- Side wall of the battery tunnel in a delivery robot's base, and a beam along that base. 400 a year, left and right.
- Datum: x from the tunnel's mid-plane, y rearward from the drive axle, z up from the bottom plate.
- Battery: x up to 88, 74 high, y -105 to 295. It slides in from the rear and needs air at its sides.
- Front: butts on a cross tube at y -105.
- Top: a caster plate (y 205 to 295) and a 30 wide strap at y -50 lie at z 78.
- Rear: a removable end plate at y 335, with M5 screws at x 113, z 15 and 63.
- The rear caster needs a clear radius of 86 about x 185, y 250.
- Load: about 650 N upward at the caster's wheel, y 282, and up to three times that on a twisted floor. The load from above comes down at y 128 and -128, and the base is supported in front at y -135.
- Indoors, wet-mopped floors.

The wall has to fit between the pack at 88 and the caster's clear room, which begins at 99. A 4 mm steel sheet from 90 to 94 does so, with 2 mm of play for the pack and 5 mm for the caster.

It is laser cut and bent once. The rear end folds outward to x 122, so the end plate gets two M5 threads without narrowing the tunnel.

Four 40 mm holes air the pack. They sit at mid-height, where bending stresses the sheet least. The hole at y 140 lies nearest the greatest bending: 650 N × 142 mm on a section modulus of 3,509 mm³ gives 26 MPa, or 79 MPa at three times the load.

Holes and threads are symmetrical about mid-height, so the same piece turned over serves the other side. S235 welds readily to the base and is coated with it.

CAD program (CadQuery, mm):

```python
"""Web. One wall of the battery's tunnel, from its middle height; turned over, it serves the left side. Its holes air the pack."""

import cadquery as cq

BOTH = (1, -1)  # above and below the middle height
PLATE_Z = 44
PLATE_T = 4
TUBE_BACK = -105
WEB_X, WEB_T, WEB_END_Y, WEB_FLANGE, WEB_VENT_D, WEB_VENT_Y = 90, 4, 335, 32, 40, (0, 70, 140, 210)
CASTER_Z = 126
FLOOR_Z = PLATE_Z + PLATE_T
DOCK_PLATE_SCREWS = (113, 24)

WEB_H = CASTER_Z - FLOOR_Z
WEB_THREADS = [(DOCK_PLATE_SCREWS[0], s * DOCK_PLATE_SCREWS[1]) for s in BOTH]

t = WEB_T

# Sheet bent at an inside radius of t
web = (
    cq.Workplane("XY")
    .moveTo(WEB_X, TUBE_BACK)
    .lineTo(WEB_X, WEB_END_Y - 2 * t)
    .tangentArcPoint((WEB_X + 2 * t, WEB_END_Y), relative=False)
    .lineTo(WEB_X + WEB_FLANGE, WEB_END_Y)
    .lineTo(WEB_X + WEB_FLANGE, WEB_END_Y - t)
    .lineTo(WEB_X + 2 * t, WEB_END_Y - t)
    .tangentArcPoint((WEB_X + t, WEB_END_Y - 2 * t), relative=False)
    .lineTo(WEB_X + t, TUBE_BACK)
    .close()
    .extrude(WEB_H / 2, both=True)
)

vents = (
    cq.Workplane("YZ", origin=(WEB_X, 0, 0))
    .pushPoints([(y, 0) for y in WEB_VENT_Y])
    .circle(WEB_VENT_D / 2)
    .extrude(t)
)

threads = (
    cq.Workplane("XZ", origin=(0, WEB_END_Y, 0))
    .pushPoints(WEB_THREADS)
    .circle(5 / 2)
    .extrude(t)
)

result = web.cut(vents).cut(threads)
```
